The tail of a ball screw runs in a shielded bearing, 32 mm outside and 9 mm wide. Its housing, 2,000 a year, must hold it radially but let it slide about 0.1 mm along the axis as the screw warms. No working thrust comes here.

Datum is the face of the machine's plate, which is bored 40 mm and has four M5 threads on a 50 mm circle at 45 degrees; the bolts go in from the nut's side. The bearing's front face is 7 mm from the plate towards the nut, and warming moves it towards the plate. The screw's end reaches 6 mm past the plate's face.

In a runaway the nut's barrel, 36 mm across and recessed to 27 mm at its end, strikes the front of the housing with 4.5 kN, so no bolt head may stand proud. Every millimetre in front of the plate costs travel. Across the axis there is room for 70 x 60 mm.

A shoulder in the bore could trap the bearing as the screw grows, so the bore goes straight through at 32.02 mm. The outer ring slides in it with about 0.02 mm, and the housing's 15.5 mm length leaves 6 mm behind the bearing.

The flange is 7.5 mm thick, which sets the bearing 0.5 mm back from its front and costs 0.5 mm of travel. At 7 mm the two would be level. That is too little: the barrel's end also covers the bearing's outer ring, and where tolerances left the ring proud, it would take the 4.5 kN first, against a static rating of about 2.9 kN. The M5 heads are sunk 5.2 mm, 0.2 mm below the face. Only 2.3 mm is left under them, which I accept because working thrust never reaches this end, and a striking nut pushes the flange on to its plate, not off it.

The pilot is 39.98 mm in diameter and 8 mm long, with 4 mm of wall round the bore, and it also covers the screw's end. The flange is 52 mm square with its corners on a 63 mm circle.

It is C45, turned, milled square, drilled and blackened. Pilot and bore are cut in one chucking to keep them concentric.

The model, in CadQuery:

```python
"""Floating housing. z = 0 is the flange's front; z points to the plate, whose face is at z = FLOAT_FLANGE."""

import cadquery as cq

CLEARANCE = {3: 3.4, 4: 4.5, 5: 5.5, 6: 6.6}
COUNTERBORE = {3: 6, 4: 7.5, 5: 9.5}
BEARING_D = 32
EDGE, FLANGE_EDGE = 0.5, 0.3  # usual chamfer, and that round the flange's front
G6 = 0.02
SQUARE, CORNER_D, PILOT_D, MOUNT_PCD = 52, 63, 40, 50
FLOAT_FLANGE, FLOAT_PILOT, FLOAT_SINK = 7.5, 8, 5.2  # sets the bearing 0.5 back, and sinks an M5 head
FLOAT_BORE = BEARING_D + 0.02  # G7: the outer ring slides in it


def support_flange(thickness):
    square = cq.Workplane("XY").rect(SQUARE, SQUARE).extrude(thickness)
    return cq.Workplane("XY").circle(CORNER_D / 2).extrude(thickness).intersect(square)


housing = support_flange(FLOAT_FLANGE).faces("<Z").edges().chamfer(FLANGE_EDGE)
pilot = cq.Workplane("XY").circle((PILOT_D - G6) / 2).extrude(FLOAT_FLANGE + FLOAT_PILOT)
housing = housing.union(pilot).faces(">Z").workplane(origin=(0, 0, 0)).hole(FLOAT_BORE)
housing = housing.faces(">Z").edges().chamfer(EDGE)
housing = (
    housing.faces("<Z")
    .edges("%CIRCLE")
    .edges(cq.selectors.RadiusNthSelector(0))
    .chamfer(EDGE)
)
housing = (
    housing.faces("<Z")
    .workplane(origin=(0, 0, 0))
    .polarArray(MOUNT_PCD / 2, 45, 360, 4)
    .cboreHole(CLEARANCE[5], COUNTERBORE[5], FLOAT_SINK)
)

result = housing
```
